A cell of 1,009 kg stands on five levelling feet, and this piece joins each foot's M16 stem to the steel structure, with a flat underside for a 24 mm lock nut and free room for the stem up to 43 mm above that underside. Two sit under posts of 80 mm square tube (5 mm wall, outer corners of radius 10) with the stem on the post's axis, two in inside corners between upright plates with the stem 40 mm from both, and one against the outside of an upright plate, with the stem 40 mm from its face and 8 mm from its end. On an uneven floor one foot may carry half the weight, 5 kN; 200 pieces are needed a year.

One shape serves all five places: an 80 mm square with corners of radius 10 matches the tube's outline, and puts its centre 40 mm from any edge that is welded to a plate.

The outside place decides the thickness. There the piece is a bracket: 5,000 N x 40 mm = 200 N m. The upright ends 8 mm past the stem, so it backs only 38 mm of the straight edge. At 16 mm the section modulus is 38 x 16² / 6 = 1,620 mm³, and the stress 123 MPa. At 10 mm it would be 316 MPa, above the 235 MPa yield of S235.

The 16 mm also gives the M16 thread one full diameter of engagement. It is tapped right through, so the stem can rise into the hollow post. The blank is cut by laser, tapped in a jig, welded on and coated with the frame.

The model, in build123d:

```python
"""Foot plate."""

import math
from collections import namedtuple
from build123d import *

WAYS = {"+X": (1, 0, 0), "-X": (-1, 0, 0), "+Y": (0, 1, 0), "-Y": (0, -1, 0), "+Z": (0, 0, 1), "-Z": (0, 0, -1)}
PITCH = {3: 0.5, 4: 0.7, 5: 0.8, 6: 1.0, 8: 1.25, 10: 1.5, 16: 2.0}
TAP_DRILL = {3: 2.5, 4: 3.3, 5: 4.2, 6: 5.0, 8: 6.8, 10: 8.5, 16: 14.0}
LEAD_IN = 0.6
Holes = namedtuple("Holes", "kind face at points d depth head sink tip", defaults=(0, 0, 140))
Flat = namedtuple("Flat", "face at outline reach")


def tapped(face, at, points, screw, depth, through=False, tip=140):
    return Holes("tap through" if through else "tap", face, at, points, screw, depth, tip=tip)


def oblong(u0, v0, u1, v1, r=0):
    return [(u0, v0, r), (u1, v0, r), (u1, v1, r), (u0, v1, r)]


def around(centre, w, h, r=0):
    return oblong(centre[0] - w / 2, centre[1] - h / 2, centre[0] + w / 2, centre[1] + h / 2, r)


EDGE_BREAK = 0.3  # the cut edges of pieces too large for the tumbler are brushed off by hand before welding and coating
TUBE = 80
FOOT_PLATE = 16
FOOT_THREAD = tapped("+Z", FOOT_PLATE, [(0, 0)], 16, FOOT_PLATE, True)


def spot(face, at, point):
    """The point in space of a hole's mouth."""
    u, v = point[:2]
    return Vector({"X": (at, u, v), "Y": (u, at, v), "Z": (u, v, at)}[face[-1]])


def outline(corners, axis="Z", at=0):
    """A face across the axis from its corners (u, v, radius)."""
    points, arcs = [spot(axis, at, c) for c in corners], []
    for k, corner in enumerate(corners):
        here, r = points[k], corner[2] if len(corner) > 2 else 0
        back, on = (points[k - 1] - here).normalized(), (points[(k + 1) % len(points)] - here).normalized()
        half = math.radians(back.get_angle(on)) / 2
        leg = r / math.tan(half)
        arcs.append((here + back * leg, here + (back + on).normalized() * (r / math.sin(half) - r), here + on * leg) if r else (here, None, here))
    edges = []
    for (start, middle, end), following in zip(arcs, arcs[1:] + arcs[:1]):
        edges += [Edge.make_three_point_arc(start, middle, end)] if middle is not None else []
        edges += [Edge.make_line(end, following[0])] if (end - following[0]).length > 1e-6 else []
    return Face(Wire(edges))


def prism(corners, axis, start, end):
    return Solid.extrude(outline(corners, axis, start), Vector(WAYS["+" + axis]) * (end - start))


def turned(profile, axis="Z", point=(0, 0)):
    """A profile of (radius, level[, corner radius]) revolved about the axis."""
    solid = Solid.revolve(outline(profile, "Y"), 360, Axis.Z)
    return solid.moved(Plane(spot(axis, 0, point), x_dir=(0, 0, 1) if axis != "Z" else (1, 0, 0), z_dir=WAYS["+" + axis]).location)


def hole_profile(h):
    """Radius and depth along one hole, from its mouth."""
    r, cone = h.d / 2, math.tan(math.radians(90 - h.tip / 2))
    mouth = [(h.head / 2, 0), (h.head / 2, h.sink), (r, h.sink)] if h.sink else [(r + LEAD_IN, 0), (r, LEAD_IN)] if h.kind == "seat" else [(r, 0)]
    if h.kind == "tap":
        core, end = TAP_DRILL[h.d] / 2, h.depth + 2.5 * PITCH[h.d]
        return [(0, 0), *mouth, (r, h.depth), (core, h.depth), (core, end), (0, end + core * cone)]
    if h.kind == "ream":
        return [(0, 0), *mouth, (r, h.depth), (r - 0.05, h.depth), (r - 0.05, h.depth + 1), (0, h.depth + 1 + (r - 0.05) * cone)]
    return [(0, 0), *mouth, (r, h.depth), (0, h.depth + r * cone * (h.kind == "blind"))]


def removed(cut):
    """The solids that a flat or a set of holes takes away."""
    if isinstance(cut, Flat):
        return [prism(cut.outline, cut.face[1], cut.at, cut.at + cut.reach * sum(WAYS[cut.face]))]
    tool = turned([(r, -depth) for r, depth in hole_profile(cut)])
    return [tool.moved(Plane(spot(cut.face, cut.at, p), z_dir=WAYS[cut.face]).location) for p in cut.points]


def machine(*cuts):
    """Takes flats and holes out of the part that is being built."""
    add([solid for cut in cuts for solid in removed(cut)], mode=Mode.SUBTRACT)


def plate(corners, thickness, *cuts, windows=(), broken=False):
    with BuildPart() as part:
        extrude(outline(corners), thickness, dir=(0, 0, 1))
        if windows:
            extrude([outline(window) for window in windows], thickness, dir=(0, 0, 1), mode=Mode.SUBTRACT)
        if broken:
            chamfer(part.faces().filter_by(Plane.XY).edges(), EDGE_BREAK)
        if cuts:
            machine(*cuts)
    return part.part


result = plate(around((0, 0), TUBE, TUBE, 10), FOOT_PLATE, FOOT_THREAD)
```
